Design the tyre of a paper drive roller. Four of them pull A4 sheets through a writing machine, and they will be replaced when they wear.

- It sits on a metal hub with a plain cylindrical seat, 17 mm in diameter. From the tyre's middle plane the seat runs 5 mm outward and 10 mm inward. The M3 hole of the hub's set screw opens in it 8 mm inward.
- It must hold on the hub without glue, so that a depot can change it.
- The hub's axis is 15 mm above the sheet. Up to 0.3 mm of extra radius is allowed for.
- A steel pinch roller, 10 mm in diameter and 4 mm wide, presses the sheet against the tread's middle with 3 N.
- It must grip dusty paper and leave no marks on it.
- The next fixed part is the bed. At the feed end its steel lies 15.6 mm below the axis, on both sides of a 6 mm slot for the pinch roller, and the 0.5 mm felt on it has a window 12 mm wide for the tyre. A bearing stands 11.2 mm outward of the middle plane.
- Surface speed is 150 mm/s. Volume: 1,200 a year.

Silicone grips paper at light pressure and does not mark it. At 1,200 a year a small press mould pays for itself, and it gives the side grooves and rounded edges at no extra cost.

The bore is 16 mm on a 17 mm seat. This 6% stretch holds the tyre without glue, and it can still be pulled off. Stretching also makes it grow: if its width stays the same, the outer radius goes from 15 to √(15² − 8² + 8.5²) = 15.27 mm. But a stretched ring also narrows, here by up to 1%, and then the radius reaches √((15² − 8²) / 0.99 + 8.5²) = 15.33 mm. That still clears the bed, but it is 0.03 mm over the 0.3 mm allowed, with nothing left for the mould's tolerance. Before the mould is made, the tyre's outer diameter must come down from 30 to 29.6 mm: the fitted radius is then at most √((14.8² − 8²) / 0.99 + 8.5²) = 15.13 mm, which leaves 0.17 mm for tolerance.

The tread is 10 mm wide, so the 4 mm pinch roller always runs well inside it, and it matches the 5 mm of seat on the outer side. In the felt's window it has 1 mm to spare on each side. The tread's edges are rounded 1 mm.

A mould leaves flash where its halves meet, and on the tread that would print a line on the paper. The parting line therefore lies in a groove 0.8 mm wide and 0.25 mm deep. Each side face has a shallow ring groove.

CAD program (CadQuery, mm):

```python
"""Roller tyre."""

import cadquery as cq

ROLLER_D = 30
ROLLER_W = 10
HUB_D = 17
TYRE_STRETCH = 1


def both_sides(half):
    """Corners and their mirror image."""
    return half + [(u, -v) for u, v in half[::-1]]


r, w = ROLLER_D / 2, ROLLER_W / 2
tyre = (
    cq.Workplane("XZ")
    .polyline(both_sides([((HUB_D - TYRE_STRETCH) / 2, w), (r - 4, w), (r - 3.5, w - 0.6), (r - 2.8, w - 0.6), (r - 2.3, w), (r, w), (r, 0.4), (r - 0.25, 0.2)]))
    .close()
    .revolve(360, (0, 0, 0), (0, 1, 0))
    .faces("|Z")
    .edges(cq.selectors.RadiusNthSelector(-1))
    .fillet(1)
)

result = tyre
```
